This piston measures the volume in a pipette. Heights are from the lower face of its seal, with the piston up.

- It must displace 200 µL in 16 mm, sliding through a fixed O-ring with a 4 mm bore, from 0 to 1 mm, and a bush with a 4.1 mm bore above it.
- It travels 21 mm down and may rise 0.4 mm; the cylinder ends at -23.7 mm.
- A spring round it, 5.3 mm outside and 4.4 mm inside, stands on the bush and must push it up from 39.5 mm with about 3 N.
- A guide disc begins at 42 mm. The bore round the piston's top is about 6 mm at its narrowest.
- A 2 mm pin, 26 mm long, must stand on top and end at 63 mm. A 1.2 mm wire must hang below and end at -38.3 mm. Both must stay in line.
- Sample vapour, ethanol, steam at 121 °C.
- 60,000 a year.

Section times stroke is the volume, so the diameter is what matters: 4 mm gives 12.57 mm² and 201 µL over 16 mm. Stainless 316 stands vapour and steam.

The blank is headed from wire. The head, 5.3 mm across and 1.5 mm thick, uses only 2.6 mm of wire length, a small upset, and it gives the spring its seat without turning down a whole bar. The shank is then ground.

The piston is 43 mm long and reaches 2 mm below the seal's lower face. Its lower end tapers over 1 mm to enter the O-ring, and even 0.4 mm up the seal stays on the ground diameter. Fully down, the end stops 0.7 mm above the cylinder's floor.

Both ends are drilled 4 mm deep, 2 mm wide above and 1.2 mm below. The seats line up pin and wire, which are laser-welded in, so nothing thin has to be ground.

The model, in OpenSCAD:

```openscad
// Piston. A ground plunger; the needle (the 1.2 mm wire) is welded into its lower end and the tail (the 2 mm pin) into its head.
// Drawn with its lower end at 0, which is 2 mm below the seal's lower face when the piston is up.
// PISTON_Z and PISTON_TOP_Z are heights above the point of the pipette's tip; only their difference, the length, is used.

$fn = 96;

PISTON_D = 4;
PISTON_Z = 102.5;
PISTON_TOP_Z = 145.5;
PISTON_HEAD_D = 5.3;
PISTON_HEAD_H = 1.5;
TAIL_PIN_D = 2;
PIN_SEAT = 4;
NEEDLE_D = 1.2;

r = PISTON_D / 2;
top = PISTON_TOP_Z - PISTON_Z;
low = NEEDLE_D / 2;
high = TAIL_PIN_D / 2;

module piston() {
    rotate_extrude()
        polygon([
            [low, 0],
            [r - 0.4, 0],
            [r, 1],
            [r, top - PISTON_HEAD_H],
            [PISTON_HEAD_D / 2, top - PISTON_HEAD_H],
            [PISTON_HEAD_D / 2, top],
            [high, top],
            [high, top - PIN_SEAT],
            [high - 0.05, top - PIN_SEAT - 0.5],
            [0, top - PIN_SEAT - 0.5 - 0.6 * high],
            [0, PIN_SEAT + 0.6 * low],
            [low, PIN_SEAT]
        ]);
}

piston();
```
